Resin cast round a transformer core at 140 °C shrinks about 20 millionths per kelvin more than steel, and this layer must keep that squeeze off the steel. The core is 204 x 140 x 60 mm with 46 mm outer corners and a 120 x 56 mm window; a 19 x 0.6 mm strap runs round it, with a 25 x 22 x 2.5 mm buckle on one end. Beneath, inside the strap, lies a 3 mm plate, 112 x 60 mm, with four 22 mm wide round-ended arms to y = ±56 mm; at x = ±45, y = ±45 mm, 12 mm inserts rise from them and 16 mm collars hang below. A 114 mm long tube, its bore 0.7 mm and its outside 3 mm off the steel, already shields the upper limb between the legs. An earthed tape 0.5 mm thick follows on top, and 3,000 cores a year are covered.

Closed-cell silicone foam tape stands the cure and doesn't soak up resin. Crepe paper goes over it. Both are half-lapped by hand through the window and out along the plate's arms.

The thickness is 2.5 mm. With the 0.5 mm earthed tape that makes 3 mm on each leg, exactly what the 114 mm tube leaves in a 120 mm window. Cooling by 120 K closes the resin on the core's length by 204 x 120 x 0.00002 = 0.5 mm, or 0.25 mm an end. That is a tenth of the cushion's thickness, with room left for shrinkage in the cure itself.

The cushion covers the legs, the lower limb, strap, buckle and plate, with rounded outer edges. It stops at the tube, which keeps resin off the upper limb, and is drawn tight round the inserts and collars.

CAD program (build123d, mm):

```python
"""Core cushion. Half-lapped foam tape under crepe paper takes up the resin's shrinkage on all the steel outside the coil tube."""

from math import acos, cos, sin
from build123d import *

PLATE_T = 4
WIDTH = 148
FIX_X = 45
FIX_Y = 45
WINDOW_L = 120
WINDOW_H = 56
WINDOW_R = 4
STACK = 60
LIMB = 42
CORE_L, CORE_H, CORE_R = WINDOW_L + 2 * LIMB, WINDOW_H + 2 * LIMB, WINDOW_R + LIMB
SADDLE_L, SADDLE_T, SADDLE_Z = CORE_L - 2 * CORE_R, 3, 14
ARM_W, ARM_R, INSERT_HOLE = SADDLE_L - 2 * FIX_X, 5, 11.9
CORE_Z = SADDLE_Z + SADDLE_T + CORE_H / 2
BAND_W, BAND_T, BUCKLE_L, BUCKLE_W, BUCKLE_T = 19, 0.6, 25, 22, 2.5
CUSHION, PAD = 2.5, 3  # over the steel: the cushion, and the cushion with its screen
TUBE_L = WINDOW_L - 2 * PAD
BASE_INSERT = (6, 15, 12, 25, 4)
COLLAR_D = 16
COLLAR_H = SADDLE_Z - PLATE_T
UP = (Align.CENTER, Align.CENTER, Align.MIN)
DOWN = (Align.CENTER, Align.CENTER, Align.MAX)


def make_core_frame():
    """A saddle under the core's flat, with four arms for the base inserts. It is the core's one way to earth."""
    with BuildPart() as frame:
        with BuildSketch() as outline:
            Rectangle(SADDLE_L, STACK)
            with GridLocations(2 * FIX_X, 0, 2, 1):
                SlotCenterToCenter(2 * FIX_Y, ARM_W, rotation=90)
            fillet(outline.vertices().sort_by_distance((0, 0))[:4], ARM_R)
            with GridLocations(2 * FIX_X, 2 * FIX_Y, 2, 2):
                Circle(INSERT_HOLE / 2, mode=Mode.SUBTRACT)
        extrude(amount=SADDLE_T)
    return frame.part


def band_outline(grow=0):
    """The taut way round core and saddle."""
    wrap = acos(CORE_R / (CORE_R + SADDLE_T))
    half = [(SADDLE_L / 2, -CORE_H / 2 - SADDLE_T), (SADDLE_L / 2 + CORE_R * sin(wrap), CORE_R * (1 - cos(wrap)) - CORE_H / 2)]
    with BuildSketch() as outline:
        RectangleRounded(CORE_L, CORE_H, CORE_R)
        Polygon(*half, *[(-x, z) for x, z in reversed(half)], align=None)
        if grow:
            offset(amount=grow)
    return outline.sketch


def core_band():
    with BuildPart() as band:  # drawn to 2.5 kN and locked in its buckle, it presses both joints shut with 1 MPa
        with BuildSketch(Plane.XZ):
            add(band_outline(BAND_T))
            add(band_outline(), mode=Mode.SUBTRACT)
        extrude(amount=BAND_W / 2, both=True)
        with Locations(((CORE_L + BUCKLE_T) / 2, 0)):
            Box(BUCKLE_T, BUCKLE_W, BUCKLE_L)
    return band.part


def wrapped_core(build):
    """Core, band and frame under a build of tape, which ends on the coil tube."""
    with BuildPart() as arm:
        with BuildSketch(Plane.XY.offset(-(CORE_H + SADDLE_T) / 2)):
            SlotCenterToCenter(2 * FIX_Y, ARM_W + 2 * build, rotation=90)
        extrude(amount=SADDLE_T / 2 + build, both=True)
        fillet(arm.edges().filter_by(Plane.XY), build)
    with BuildPart() as buckle:
        with Locations(((CORE_L + BUCKLE_T) / 2, 0)):
            Box(BUCKLE_T, BUCKLE_W, BUCKLE_L)
        offset(amount=build)
    with BuildPart() as wrapped:
        with BuildSketch(Plane.XZ):
            add(band_outline(BAND_T + build))
            RectangleRounded(WINDOW_L - 2 * build, WINDOW_H - 2 * build, WINDOW_R - build, mode=Mode.SUBTRACT)
        extrude(amount=STACK / 2 + build, both=True)
        fillet(wrapped.edges().filter_by(Plane.XZ), build)
        with GridLocations(2 * FIX_X, 0, 2, 1):
            add(arm.part)
        add(buckle.part)
        Box(TUBE_L, WIDTH, CORE_H, align=UP, mode=Mode.SUBTRACT)
    return wrapped.part


def core_wrap(build, covered):
    with BuildPart() as wrap:
        add(wrapped_core(build))
        for piece in covered:
            add(piece, mode=Mode.SUBTRACT)
        with Locations((0, 0, SADDLE_Z - CORE_Z)), GridLocations(2 * FIX_X, 2 * FIX_Y, 2, 2):  # drawn tight round the base inserts
            Cylinder(COLLAR_D / 2, COLLAR_H, align=DOWN, mode=Mode.SUBTRACT)
            Cylinder(BASE_INSERT[2] / 2, COLLAR_H, align=UP, mode=Mode.SUBTRACT)
    return wrap.part


with BuildPart() as core:
    with BuildSketch(Plane.XZ):
        add(band_outline())
        RectangleRounded(WINDOW_L, WINDOW_H, WINDOW_R, mode=Mode.SUBTRACT)
    extrude(amount=STACK / 2, both=True)

result = core_wrap(CUSHION, [core.part, core_band(), Pos(0, 0, SADDLE_Z - CORE_Z) * make_core_frame()])
```
